- The inner frame of a robot's left hand: it ties finger drive, palm and a light to the cuff.
- Datum: wrist seam, hand hanging; x outward, y to the rear, z up.
- Cuff: two posts for 2.9 mm screws end at z -28, at (-5, ±22). Inside, the cuff leaves ±31 in x and ±35 in y.
- Finger drive: top at z -30.5, M2.5 threads at (12, -5) and (12, -18); its leads leave outward at y -2.
- Wrist cable: its 12 mm plug and a bush pass at (-4, -2).
- Light board: back at x 23.8, M2.5 screws at y ±12, z -52.
- Palm: M2.5 screws at (-14.6, ±15, -60.3), on a face turned 37 degrees from horizontal, toward the body.
- Load: the fingers press on the palm's thumb with up to 1 N m.
- 800 a year.

Three neighbours face three ways, and all loads are small. One piece of 2.5 mm aluminium sheet, laser-cut and bent, reaches them all; a moulded frame would need its own tool.

The flat top lies between cuff and finger drive, from z -28 to -30.5, so both are screwed to it directly. A 16 mm hole takes a bush wide enough for the plug.

Two tabs, each 10 mm wide, go down on the body side and bend to the palm's 37 degrees. When the fingers press on the thumb, the tabs carry 1 N m: 6 x 1,000 / (2 x 7.5 x 2.5²) = 64 MPa beside the screw holes, about a third of what this sheet stands. The M2.5 threads are cut straight into them, five turns deep.

On the outer side a single tab carries a cross-piece, 34 x 11, for the light board. The tab stands to the rear, between y 6 and 17, and leaves the way free for the drive's leads.

The part in CadQuery (millimetres):

```python
"""Left finger bracket."""

import math
import cadquery as cq

BEND = 1.25
CLEAR = {2: 2.4, 2.5: 2.9, 2.9: 3.2, 3: 3.4, 3.5: 3.9, 4: 4.5, 5: 5.5, 6: 6.6}  # ISO 273 medium
LIGHT_HOLES = 24
CUFF_CUT = 70
CUFF_SLANT = 37
LAMP_Z = -52
KNUCKLE = (12, -62)
GRIP_FOOT, GRIP_T, GRIP_POSTS, GRIP_CABLE, GRIP_SIDES = -28, 2.5, [(-5, -22), (-5, 22)], (-4, -2), (-22, 23.8)  # the finger bracket
GRIP_HALF = 26
GRIP_HOLE = 16
FINGER_SCREWS = [(KNUCKLE[0], -5), (KNUCKLE[0], -18)]
PALM_SCREWS, PALM_SEAT = [(-17.5, 15), (-17.5, -15)], 1
LIGHT_SCREWS = [(s * LIGHT_HOLES / 2, 0) for s in (1, -1)]


def strip(outline, outside, inside, y0, y1):
    """Bent sheet: an outline in x and z, run from y0 to y1, with its outside and inside corners rounded."""
    sheet = cq.Workplane("XZ", origin=(0, y1, 0)).polyline(outline).close().extrude(y1 - y0)
    for corners, r in ((outside, (BEND + 1) * GRIP_T), (inside, BEND * GRIP_T)):
        for x, z in corners:
            sheet = sheet.edges(cq.selectors.NearestToPointSelector((x, (y0 + y1) / 2, z))).fillet(r)
    return sheet


def make_left_finger_bracket():
    """In the left hand. It carries the finger servo under it, the light board on its outer side and the palm on two tabs."""
    (inner, outer), low, reach = GRIP_SIDES, GRIP_FOOT - GRIP_T, GRIP_T * (1 + BEND) + 0.5
    slant = math.radians(CUFF_SLANT)
    sin, cos, tan = math.sin(slant), math.cos(slant), math.tan(slant)

    # in the left hand; local z points out of the cuff
    seat = cq.Plane(
        origin=(-PALM_SEAT * sin, 0, -CUFF_CUT - PALM_SEAT * cos),
        xDir=(cos, 0, -sin),
        normal=(-sin, 0, -cos),
    )
    u, v = PALM_SCREWS[0]
    tip = seat.toWorldCoords((u + 4.5, 0, 0))
    knee = tip.z + (tip.x - inner) * tan

    # foot plate with its holes
    left, right = inner + reach, outer - reach
    foot = (
        cq.Workplane("XY", origin=(0, 0, low))
        .moveTo((left + right) / 2, 0)
        .rect(right - left, 2 * GRIP_HALF)
        .pushPoints(GRIP_POSTS)
        .circle(CLEAR[2.9] / 2)
        .pushPoints(FINGER_SCREWS)
        .circle(CLEAR[2.5] / 2)
        .pushPoints([GRIP_CABLE])
        .circle(GRIP_HOLE / 2)
        .extrude(GRIP_T)
    )

    # palm tabs
    heel = (inner, GRIP_FOOT)
    heel_in = (inner + GRIP_T, low)
    bend = (inner, knee)
    bend_in = (inner + GRIP_T, knee - GRIP_T * tan + GRIP_T / cos)
    tab = strip(
        [
            (left, GRIP_FOOT), heel, bend, (tip.x, tip.z),
            (tip.x + GRIP_T * sin, tip.z + GRIP_T * cos), bend_in, heel_in, (left, low),
        ],
        [heel, bend], [heel_in, bend_in], v - 5, v + 5,
    )

    # light board arm and plate
    top, top_in = (outer, GRIP_FOOT), (outer - GRIP_T, low)
    arm = strip(
        [(outer, LAMP_Z), top, (right, GRIP_FOOT), (right, low), top_in, (outer - GRIP_T, LAMP_Z)],
        [top], [top_in], 6, 17,
    )
    plate = cq.Workplane("YZ", origin=(outer - GRIP_T, 0, LAMP_Z)).rect(34, 11).extrude(GRIP_T)

    light_holes = (
        cq.Workplane("YZ", origin=(0, 0, LAMP_Z))
        .pushPoints(LIGHT_SCREWS)
        .circle(2.5 / 2)
        .extrude(outer + 1)
    )
    palm_holes = (
        cq.Workplane(seat)
        .workplane(offset=-GRIP_T - 1)
        .pushPoints(PALM_SCREWS)
        .circle(2.5 / 2)
        .extrude(GRIP_T + 2)
    )

    return (
        foot.union(tab)
        .union(tab.mirror("XZ"))
        .union(arm)
        .union(plate)
        .cut(light_holes)
        .cut(palm_holes)
    )


result = make_left_finger_bracket()
```
